- Carries a servo's motion out of a sealed housing, up to a mitre gear that swings a water diverter in a pool robot.
- Datum: the servo's top face; heights run upward.
- Servo output: 5.9 mm across, 5.3 mm high.
- Lip seal for an 8 mm shaft: from 7 to 12 mm. The shaft goes in from below, with the servo already on it.
- A plain guide hole of 8.3 mm at 37 mm.
- Mitre gear: from 48 to 57.5 mm, bore 6 mm with one flat at 5.2 mm across. A DIN 6799 clip, size 4, keeps it on.
- Torque 0.4 N·m, 0.8 N·m at peak; ±36° at 240° a second.
- Dry below the seal, chlorinated or salted water above it.
- 100,000 a year.

Most of this shaft stands in pool water and a seal lip runs on it, so it is 316 stainless, turned from bar.

From 48 mm up it steps down to 5.94 mm with a flat, so the gear slips on by hand and rests on the shoulder. A 4 mm groove above the gear takes the clip. The flat's edges never touch the seal on the way in, because that end is smaller than the lip; the 8 mm shoulder behind it has a 0.5 mm chamfer to open the lip gently.

At the foot a 12 mm hub, 5.6 mm long, has a 6 mm socket for the servo's output. It ends at 6.1 mm, below the seal. Its 3 mm wall holds an M3 × 3 set screw.

The thinnest section that carries torque is the flatted end. Taken as 5.14 mm round, 0.8 N·m gives 30 MPa, which is little for this steel. The set screw's grip on the output is the weak point: 800 / 2.95 = 271 N, to be tested.

The model, in OpenSCAD:

```openscad
/* Diverter shaft. A set screw holds it on the servo's output; it runs in a lip seal, and the flat drives a mitre gear.
Drawn at its height in the robot: the servo's top face is at z = 113, and the apex of the mitre gear's cone at z = 178. */

$fn = 96;
eps = 0.01;

LEAD_IN = 0.5;
SHAFT_D = 8;
PIVOT = 178;
MITRE_BACK = 17;
MITRE_FRONT = 7.5;
MITRE_BORE = [6, 5.2];  // diameter, and over its flat
MITRE_PLAY = 0.06;
MITRE_END = 5.5;  // its shaft ends this far from the apex
E_CLIP = [4, 9, 0.7];  // DIN 6799: groove, outside, thickness
SERVO_TOP = 113;
SHAFT_FOOT = SERVO_TOP + 0.5;
SHAFT_HUB = [12, 5.6];  // diameter, length
SHAFT_SOCKET = [6, 5];  // diameter, depth
SET_SCREW_Z = SERVO_TOP + 3.3;
SET_SCREW_D = 3;

MITRE_SEAT = MITRE_BORE[0] - MITRE_PLAY;
MITRE_FLAT = MITRE_BORE[1] - MITRE_BORE[0] / 2 - MITRE_PLAY / 2;
CLIP_GROOVE = E_CLIP[2] + 0.05;

// The profile (radius, z), revolved about the z axis.
module turned(profile) {
    rotate_extrude() polygon(profile);
}

// The flatted end that a mitre gear slips onto, with the groove for its E-clip.
module mitre_seat() {
    r = MITRE_SEAT / 2;
    groove = E_CLIP[0] / 2;
    start = 0.05 - MITRE_FRONT;
    difference() {
        turned([
            [0, -MITRE_BACK - eps],
            [r, -MITRE_BACK - eps],
            [r, start],
            [groove, start],
            [groove, start + CLIP_GROOVE],
            [r, start + CLIP_GROOVE],
            [r, -MITRE_END - LEAD_IN],
            [r - LEAD_IN, -MITRE_END],
            [0, -MITRE_END]
        ]);
        translate([MITRE_FLAT, -5, -MITRE_BACK - 1])
            cube([5 - MITRE_FLAT, 10, MITRE_BACK + 1]);
    }
}

module shaft() {
    foot = SHAFT_FOOT;
    shoulder = PIVOT - MITRE_BACK;
    hub = SHAFT_HUB[0];
    hub_length = SHAFT_HUB[1];
    socket = SHAFT_SOCKET[0];
    depth = SHAFT_SOCKET[1];
    difference() {
        union() {
            turned([
                [0, foot],
                [hub / 2, foot],
                [hub / 2, foot + hub_length],
                [SHAFT_D / 2, foot + hub_length],
                [SHAFT_D / 2, shoulder - 1],
                [SHAFT_D / 2 - LEAD_IN, shoulder],
                [0, shoulder]
            ]);
            translate([0, 0, PIVOT]) mitre_seat();
        }
        // socket for the servo's output
        turned([
            [0, foot - eps],
            [socket / 2, foot - eps],
            [socket / 2, foot + depth],
            [0, foot + depth + socket / 2 * tan(20)]
        ]);
        // set screw
        translate([0, 0, SET_SCREW_Z]) rotate([90, 0, 90]) cylinder(d = SET_SCREW_D, h = hub);
    }
}

shaft();
```
